Two camera pods tilt together, one on each side of a housing, and need shade from the summer sun. Take x from the middle, y to the rear and z up from the tilt axis.

The pods' tops lie at z 77; they cover x 106 to 228 and y −106 to 99 on each side. Four posts, 12 mm across with M4 threads, end at z 97.7 at x ±167, y ±55. A crossbar ties the pods; its top is at z 79 out to x ±136, y 16 to 52, with screw heads up to z 81.2 at x ±129. Air should pass between shade and pods. The robot's height limit allows a radius of 260 about the tilt axis.

People will grab it: allow 100 N down at an outer edge. It moves with the pods and stands in rain and wind. We build 100 a year.

One sheet covers both pods, 473 wide and 218 deep, a little past them on every side. I use 2 mm 5052, laser-cut, rolled and painted white.

A flat sheet at the posts' height would do, but it would bend easily between the pods. I let it drop to z 80 in the middle, 1 above the crossbar, and arch it over each pod. The slopes stiffen it and clear the crossbar's screw heads. On top of each arch a flat strip, 14 wide, gives the posts an even seat. The air gap above the pods is 20.7 there, and about 8 at their sides.

The outer edge hangs 69 past the posts. With 100 N there, the section through the two post holes sees 6.9 N m on 139 mm³: 50 MPa, about a quarter of what this sheet bears.

Bends have radii of 40 and 120. The outer corners are rounded to 30 and the edges broken, because hands will meet them.

CAD program (CadQuery, mm):

```python
"""Sun shield. Flat over the housing and arched over each pod."""

import math
import cadquery as cq

CLEAR = {2: 2.4, 3: 3.4, 4: 4.5, 5: 5.5, 6: 6.6, 8: 9}  # clearance holes, ISO 273

POD_X = 167
SHIELD_T, SHIELD_Z, SHIELD_Y, SHIELD_BEND, SHIELD_R, SHIELD_FLATS = 2, 80, (-110, 108), 26, (40, 120), (3, 14, 10)
SHIELD_RISE = (sum(SHIELD_R) + SHIELD_T) * (1 - math.cos(math.radians(SHIELD_BEND))) + SHIELD_FLATS[0] * math.sin(math.radians(SHIELD_BEND))
POST_Y = (-55, 55)


def around(centre, radius, turn):
    """The point on a bend, turned clockwise from its top."""
    return (centre[0] + radius * math.sin(turn), centre[1] + radius * math.cos(turn))


angle, (small, large), (rise, crown, tip) = math.radians(SHIELD_BEND), SHIELD_R, SHIELD_FLATS
lead = large * math.tan(angle / 2)
end = (POD_X + crown / 2 + lead + (lead + tip) * math.cos(angle), SHIELD_Z + SHIELD_RISE - (lead + tip) * math.sin(angle))
width, middle = SHIELD_Y[1] - SHIELD_Y[0], sum(SHIELD_Y) / 2

# centres of the three bends on the right half
foot = (POD_X - crown / 2 - (small + large + SHIELD_T) * math.sin(angle) - rise * math.cos(angle), SHIELD_Z + SHIELD_T + small)
knee = (POD_X - crown / 2, SHIELD_Z + SHIELD_RISE - large)
brow = (POD_X + crown / 2, SHIELD_Z + SHIELD_RISE - large)

half = (
    cq.Workplane("XZ", origin=(0, SHIELD_Y[1], 0))
    # underside, outwards
    .moveTo(0, SHIELD_Z)
    .lineTo(foot[0], SHIELD_Z)
    .threePointArc(around(foot, small + SHIELD_T, math.pi - angle / 2), around(foot, small + SHIELD_T, math.pi - angle))
    .lineTo(*around(knee, large, -angle))
    .threePointArc(around(knee, large, -angle / 2), around(knee, large, 0))
    .lineTo(*around(brow, large, 0))
    .threePointArc(around(brow, large, angle / 2), around(brow, large, angle))
    .lineTo(*end)
    # top, back to the middle
    .lineTo(*around(end, SHIELD_T, angle))
    .lineTo(*around(brow, large + SHIELD_T, angle))
    .threePointArc(around(brow, large + SHIELD_T, angle / 2), around(brow, large + SHIELD_T, 0))
    .lineTo(*around(knee, large + SHIELD_T, 0))
    .threePointArc(around(knee, large + SHIELD_T, -angle / 2), around(knee, large + SHIELD_T, -angle))
    .lineTo(*around(foot, small, math.pi - angle))
    .threePointArc(around(foot, small, math.pi - angle / 2), around(foot, small, math.pi))
    .lineTo(0, SHIELD_Z + SHIELD_T)
    .close()
    .extrude(width)
)

# rounded corners at the tip
rounded = cq.Workplane("XY").box(width, 70.4, 16).edges("|Z").fillet(30).translate((middle, 34.8, 0))
corners = cq.Workplane("XY").box(width + 2, 34, 16).translate((middle, 14, 0)).cut(rounded)
tip_plane = cq.Plane(
    origin=(end[0], 0, end[1]),
    xDir=(0, 1, 0),
    normal=(math.sin(0.8 * angle), 0, math.cos(0.8 * angle)),
)
half = half.cut(cq.Workplane(obj=corners.val().moved(tip_plane.location)))

posts = (
    cq.Workplane("XY", origin=(0, 0, SHIELD_Z))
    .pushPoints([(POD_X, y) for y in POST_Y])
    .circle(CLEAR[4] / 2)
    .extrude(25)
)
half = half.cut(posts)

result = half.mirror("YZ", union=True)
```
